Our 10 litre spray tank is a hollow polyethylene moulding and comes with a plain 78 mm hole in a flat, round top face 96 mm across. It needs a mouth that a screw cap can seal; 200 a year.

The cap has an M86 × 3 internal thread and is 13.2 mm deep inside. In its roof lies a 2 mm rubber gasket that covers diameters from 72 to 86 mm. A lift-out sieve hangs in the mouth: its body is 71 mm across at the top, and its rim 75.4 mm across and 2 mm thick. The gasket must seal on the mouth and not on the sieve.

Contractors open the cap at every refill, with wet gloves and about 3 N m. Pesticide touches everything here, and the joint to the tank must stay tight for the tank's life.

A hollow-moulded tank can't be relied on for an accurate thread, so the mouth is a separate ring turned from HDPE. Being the same plastic as the tank, it can be spin-welded in, and there is no seal or glue for the pesticide to attack.

A spigot 3 mm long enters the 78 mm hole to centre the ring, with a lead-in at its end. Above it a shoulder 4 mm wide lies on the tank's face. Both surfaces melt together in the weld, after which the spigot reaches 4 mm into the hole.

Once welded, the ring stands 12 mm above the face. That carries four turns of the 3 mm pitch, less the chamfer at the top, and brings the gasket into contact before the cap's rim touches the tank. The bore is 72 mm, for the sieve's body. A 76 mm recess, 2.5 mm deep, sinks the sieve's 2 mm rim below the top, which leaves the gasket an unbroken ring about 3 mm wide to seal on.

The shoulder carries 1 mm of stock for the weld to melt. When the gasket touches, the cap's rim is only 12 + 2 − 13.2 = 0.8 mm above the tank. A spin weld can easily sink the ring by 1 mm, and without the stock the rim would then land 0.2 mm too early and the cap would leak. The shoulder is therefore turned 13 mm below the top. The weld is stopped when the top stands 12 mm above the face, and the bead that it squeezes out round the thread's foot is trimmed off, clear of the cap's rim.

The part in CadQuery (millimetres):

```python
"""Filler neck. A threaded ring, spin-welded into the tank. Heights count from the floor under the aircraft; the tank's top face lies at z = 414."""

import cadquery as cq

NECK_SHOULDER = 414
NECK_THREAD = 86
NECK_TOP = 426
MOUTH_D = 72
NECK_HOLE = 78
WELD_STOCK = 1  # melts in the spin weld, which is stopped with the top 12 above the tank's face

# (radius, z) outlines, both listed upward
NECK_OUTSIDE = [(NECK_HOLE / 2 - 0.6, NECK_SHOULDER - 4), (NECK_HOLE / 2, NECK_SHOULDER - 3), (NECK_HOLE / 2, NECK_SHOULDER - WELD_STOCK), (NECK_THREAD / 2, NECK_SHOULDER - WELD_STOCK),
                (NECK_THREAD / 2, NECK_TOP - 1.9), (NECK_THREAD / 2 - 1.9, NECK_TOP)]
BASKET_SEAT = NECK_TOP - 2.5
NECK_INSIDE = [(MOUTH_D / 2, NECK_SHOULDER - 4), (MOUTH_D / 2, BASKET_SEAT), (MOUTH_D / 2 + 2, BASKET_SEAT), (MOUTH_D / 2 + 2, NECK_TOP)]

result = (
    cq.Workplane("XZ")
    .polyline([*NECK_OUTSIDE, *NECK_INSIDE[::-1]])
    .close()
    .revolve(360, (0, 0, 0), (0, 1, 0))
)
```
